- Job: lets the operator watch needle, valve and tubing of a liquid sampler, and keeps hands and splashes out.
- Datum: x from the instrument's middle, y back from its front face, z up from the bench, mm.
- It fills the front from x=-12 to 172.5, flush at y=0. The side panel behind it starts at y=12.
- Above: a cover bar, lower edge z=150.4. Below: a band, upper edge z=48.4. Both have a skin 2.5 thick and are open behind; the three come off as one unit.
- Left: a door shuts against it. Its free end lies at x=-13, its rear face at y=4.7. A magnet 20 high, 3 wide and 2 thick is flush in that face at the free end, centred on z=106, and needs a like magnet facing it.
- Solvent splashes, wiping, laboratory light.
- 3,000 a year.

Polycarbonate stands knocks and stays clear enough to watch the needle when tinted. At 3,000 a year it pays to mould it in a polished tool, with everything that joins it to its neighbours in the same shot.

Bare, it would not stand the solvents: splashes of acetonitrile or tetrahydrofuran craze and cloud polycarbonate, and wiping scratches it. So the window is dipped in a siloxane hard coat, 5 to 10 micrometres thick, with the bonding faces and the magnet's pocket masked. Dipping coats both sides and the edges, where solvent creeps into the seams to bar and band. The coat stands a splash that is wiped off at once, not solvent left to stand.

The pane is 3 mm thick. Rims at its left and right ends run back to y = 12 and stiffen it. Top and bottom stay open, because bar and band carry on there. A tongue 2 mm thick reaches 6 mm past each of these edges and lies against the back of the neighbour's skin, which gives a bond 174.5 mm long that can't be seen from the front.

At the left a lug, 24 mm high and 3.4 mm thick, reaches 5.5 mm past the edge. Its front face lies at y = 4.7, so the door comes to rest on it, and a pocket 2.1 mm deep takes the magnet face to face with the door's.

The model, in build123d:

```python
"""Front window."""

import math
from build123d import *

WIDTH = 345
HALF = WIDTH / 2
FRONT = 12  # depth of the front cover
WALL = 2.5
DRAFT = 1
COVE, ROOM_R = 0.8, 1  # radii inside the covers: where a wall meets the skin, and where two walls meet
SHUT_DRAFT = 3  # on the sides of notches, snaps and open ends, where the mould's halves shut on each other
WINDOW_X, WINDOW_Z, WINDOW_T = -12, (48.5, 150.3), 3
FRONT_HINGE = (-180, 3)
FRONT_DOOR_L = 167
FRONT_DOOR_T = 3.4
MAGNET = (20, 3, 2)
FRONT_MAGNET_Z = 106
DOOR_STOP_Y = FRONT_HINGE[1] + FRONT_DOOR_T / 2
DOOR_END_X = FRONT_HINGE[0] + FRONT_DOOR_L
RIGHT = (1, 0, 0)
REAR = (0, 1, 0)
UP = (0, 0, 1)


def rect(u0, u1, v0, v1, radius=0):
    with BuildSketch() as sketch:
        with Locations(((u0 + u1) / 2, (v0 + v1) / 2)):
            RectangleRounded(abs(u1 - u0), abs(v1 - v0), radius) if radius else Rectangle(abs(u1 - u0), abs(v1 - v0))
    return sketch.sketch


def prism(sketch, start, end, axis="z", draft=0, edge=0):
    """Extrudes a sketch from start to end along x (sketch in y, z), y (x, z) or z (x, y); draft narrows it toward the end, whose edge may be rounded."""
    plane = {"x": Plane.YZ.offset(start), "y": Plane.XZ.offset(-start), "z": Plane.XY.offset(start)}[axis]
    way = Vector({"x": RIGHT, "y": REAR, "z": UP}[axis]) * math.copysign(1, end - start)
    solids = []
    for face in sketch.faces():
        solid = Solid.extrude(plane * face, way * abs(end - start))
        if draft:
            solid = solid.draft([f for f in solid.faces() if abs(f.normal_at().dot(way)) < 0.5], Plane(plane.origin, z_dir=way), draft)
        if edge:
            solid = solid.fillet(edge, solid.faces().sort_by(Axis((0, 0, 0), way))[-1].edges())
        solids.append(solid)
    return solids


def pad(*sizes, **options):
    add(prism(*sizes, **options))


def cut(*sizes, **options):
    add(prism(*sizes, **options), mode=Mode.SUBTRACT)


def window_room():
    return prism(rect(WINDOW_X + WALL, HALF - WALL, WINDOW_Z[0] - 10, WINDOW_Z[1] + 10, ROOM_R), FRONT, WINDOW_T, "y", SHUT_DRAFT, COVE)


def window_tongues():
    left, right = WINDOW_X + 5, HALF - 5
    return rect(left, right, WINDOW_Z[0] - 6, WINDOW_Z[0] + 2) + rect(left, right, WINDOW_Z[1] - 2, WINDOW_Z[1] + 6)


def door_stop():
    return rect(DOOR_END_X - MAGNET[1] - 1.5, WINDOW_X + 1, FRONT_MAGNET_Z - MAGNET[0] / 2 - 2, FRONT_MAGNET_Z + MAGNET[0] / 2 + 2, 0.8)


def magnet_seat(end, z):
    return rect(end - MAGNET[1] - 0.1, end + 0.1, z - MAGNET[0] / 2 - 0.1, z + MAGNET[0] / 2 + 0.1)


# Dipped in a siloxane hard coat of 5 to 10 micrometres; the tongues' bonding faces and the magnet's pocket are masked
with BuildPart() as window:
    pad(rect(WINDOW_X, HALF, *WINDOW_Z, 1), FRONT, 0, "y", DRAFT, 0.6)
    add(window_room(), mode=Mode.SUBTRACT)
    pad(window_tongues(), WALL, WALL + 2, "y")  # bonded behind bar and band
    pad(door_stop(), DOOR_STOP_Y + FRONT_DOOR_T, DOOR_STOP_Y, "y")  # the shut front door rests on it
    cut(magnet_seat(DOOR_END_X, FRONT_MAGNET_Z), DOOR_STOP_Y, DOOR_STOP_Y + MAGNET[2] + 0.1, "y")

result = window.part
```
